In a large water valve, pins lock the disc to its two shafts. Two of them pass on all the opening torque and the third holds the lower shaft. Sizes are along the pin, from the shaft's axis, front positive.

- Shaft: 63.35 mm. The disc's hub surrounds it, its front surface 62 to 64 mm from the axis.
- The hole runs right through hub and shaft, tapered 1:50: 16 mm across at −58, widening to the front.
- At −58 the hub has a flat seat of 26 mm round the hole. Behind it there is open water.
- Torque: 5,000 Nm, shared by two pins, in both directions.
- No shake, and no loosening over years of use.
- Always wet with raw water.
- Must come out with hand tools.
- 3 per valve, 600 a year.

Each of the two loaded pins takes 2,500 Nm, or 2,500 / 0.06335 = 39.5 kN at either side of the shaft. The smaller shear plane is 16.5 mm across, so it sees 184 MPa. Soft 316 would yield, so the pin is stainless 420, quenched and tempered to 800 MPa.

It is turned, and its cone is ground between centres to the hole's 1:50. A thread on the thin end takes an M12 nut and spring washer, which draw the cone in and keep it there. The cone is made to be drawn 0.5 mm past first touch, which makes it 0.01 mm tight. It stops 4 mm short of the nut's seat, so the washer bears on the hub and not on the pin.

The pin is 143 mm long and its thick end stands a few millimetres out of the hub. With the nut off, a knock on the threaded end frees it. The centre holes stay in both ends. They are 60° centre holes, 5 mm across at the mouth, drilled before the pin's cone is ground: in 90° ones the grinder's 60° centres would bear only on their points and couldn't carry the pin true. A 2.5 mm pilot, 5 mm deep from the pin's end, keeps those points clear.

CAD program (OpenSCAD, mm):

```openscad
// Disc pin.

$fn = 96;

PIN_FRONT = 67;
PIN_EDGE = 1.5;
PIN_CENTRE = 5;
PIN_PILOT = [2.5, 5];  // in the centre holes: diameter, and depth from the pin's end
PIN_D = 16;
PIN_TAPER = 50;
PIN_BACK = 58;
PIN_THREAD = 12;
PIN_SHORT = 4;  // the cone stops PIN_SHORT before the nut's seat at -PIN_BACK
PIN_DRAW = 0.5;  // the nut draws it PIN_DRAW past first touch
PIN_TAIL = 18;

// A solid of revolution about z, from [diameter, z] corners.
module turned(points) {
    rotate_extrude()
        polygon([for (p = points) [p[0] / 2, p[1]]]);
}

// The taper's diameter so far in front of the shaft's axis.
function pin_d(front) = PIN_D + (front + PIN_BACK) / PIN_TAPER;

edge = PIN_FRONT - PIN_EDGE;
neck = PIN_SHORT - PIN_BACK;
tail = -PIN_BACK - PIN_TAIL;
wide = pin_d(edge + PIN_DRAW);
narrow = pin_d(neck + PIN_DRAW);
pilot = PIN_PILOT[0];
deep = PIN_PILOT[1];
sink = (PIN_CENTRE - pilot) / 2 * sqrt(3);  // depth of the centre holes' 60 degree cones

turned([
    [0, PIN_FRONT - deep],
    [pilot, PIN_FRONT - deep],
    [pilot, PIN_FRONT - sink],
    [PIN_CENTRE, PIN_FRONT],
    [wide - 2 * PIN_EDGE, PIN_FRONT],
    [wide, edge],
    [narrow, neck],
    [PIN_THREAD, neck],
    [PIN_THREAD, tail + PIN_EDGE],
    [PIN_THREAD - 2 * PIN_EDGE, tail],
    [PIN_CENTRE, tail],
    [pilot, tail + sink],
    [pilot, tail + deep],
    [0, tail + deep],
]);
```
